- In a pipette's figure counter, this pinion moves the next wheel on by one figure when the wheel below passes from its last figure to 0. At all other times it must hold the next wheel still.
- It turns freely on a fixed 1 mm steel axle, 7 mm from the wheels' axle.
- Heights are from the top of the lower wheel's drum. The next drum begins at 3 mm, and both drums reach under and over the pinion.
- Lower wheel: a plain disc 10.6 mm across, from 0 to 0.9 mm, and one or two pairs of neighbouring teeth of a 20-tooth, module 0.5, 20° gear, up to 1.85 mm. The gap in each pair also runs through the disc.
- Upper wheel: all 20 teeth of that gear, from 2.1 to 3 mm.
- One figure is two teeth. Loads are friction only.
- Steamed at 121 °C for 20 minutes.
- Three per pipette, 30,000 a year.

One small gear has to do two jobs: pass on two teeth of movement, then lock.

Eight teeth of module 0.5 fit the 7 mm centres with a 20-tooth wheel: 0.5 × 28 / 2 = 7. Two teeth are then a quarter turn. Four teeth run the full height. The other four begin 1.05 mm up, which clears the 0.9 mm disc by 0.15 mm. At rest two long teeth straddle the disc and cannot turn past it. With all eight at full length, one would point straight into the disc.

The pinion is 2.8 mm high, so it lies between the two drums with 0.2 mm of play and needs no spacers. Its short teeth meet the carrying teeth over 0.8 mm and the upper wheel over 0.7 mm.

The bore is 1.08 mm, which leaves 0.8 mm of wall under the teeth. PEEK suits such small loaded teeth, because it stays stiff in steam at 121 °C. It is injection moulded with all its teeth in one mould half, so no parting line crosses a flank.

The part in CadQuery (millimetres):

```python
"""Carry pinion. Every second tooth is long, and rides on the locking disc."""

from math import acos, cos, pi, radians, sin, tan
import cadquery as cq

MODULE = 0.5
PINION_TEETH = 8
READING = [0, 0, 4, 0]  # tenths first; that wheel bears 0, 2, 4, 6, 8 twice
WHEEL_Z = 35.5
WHEEL_H = 6
DRUM_Z = 1
DISC_Z = 4
CARRY_Z = 4.9
SHELF_Z, SHELF_T = WHEEL_Z + len(READING) * WHEEL_H + 0.25, 1.8
CLUTCH_Z = SHELF_Z + SHELF_T + 0.05
GEAR_Z = 64.4
GEAR_H = 5.5
IDLER_H = GEAR_Z + GEAR_H - CLUTCH_Z
AXLE_Z = WHEEL_Z - SHELF_T
PINION_STEPS = [(1, CLUTCH_Z - AXLE_Z), (1.3, CLUTCH_Z + IDLER_H + 0.1 - AXLE_Z), (2, CLUTCH_Z + IDLER_H + 0.7 - AXLE_Z)]


def gear(teeth, height, addendum=1.0, keep=None, shift=0, gap_at=0, thin=0.07):
    """A 20 degree involute gear with a gap at that angle; thin: backlash; keep: the teeth that are there."""
    pitch = MODULE * teeth / 2
    base, root, tip = pitch * cos(radians(20)), pitch + (shift - 1.25) * MODULE, pitch + (shift + addendum) * MODULE
    involute = lambda r: tan(acos(base / r)) - acos(base / r)
    half = lambda r: ((pi / 2 + 2 * shift * tan(radians(20))) * MODULE - thin) / (2 * pitch) + involute(pitch) - involute(max(r, base))
    start = max(base, root)
    flank = [(r * cos(half(r)), r * sin(half(r))) for r in (root - 0.2, start, (start + tip) / 2, tip)]
    other = [(x, -y) for x, y in flank]
    tooth = (
        cq.Workplane("XY")
        .moveTo(*flank[1])
        .lineTo(*flank[0])
        .lineTo(*other[0])
        .lineTo(*other[1])
        .threePointArc(other[2], other[3])
        .lineTo(*flank[3])
        .threePointArc(flank[2], flank[1])
        .close()
        .extrude(height)
    )
    body = cq.Workplane("XY").circle(root).extrude(height)
    for k in keep or range(teeth):
        body = body.union(tooth.rotate((0, 0, 0), (0, 0, 1), gap_at + (k + 0.5) * 360 / teeth))
    return body


long_teeth = gear(PINION_TEETH, CARRY_Z - DISC_Z + 0.15, keep=(1, 3, 5, 7))
all_teeth = gear(PINION_TEETH, WHEEL_H + DRUM_Z - CARRY_Z - 0.35).translate((0, 0, CARRY_Z - DISC_Z + 0.15))

result = (
    long_teeth.union(all_teeth)
    .faces(">Z")
    .workplane(origin=(0, 0, 0))
    .hole(PINION_STEPS[0][0] + 0.08)
)
```
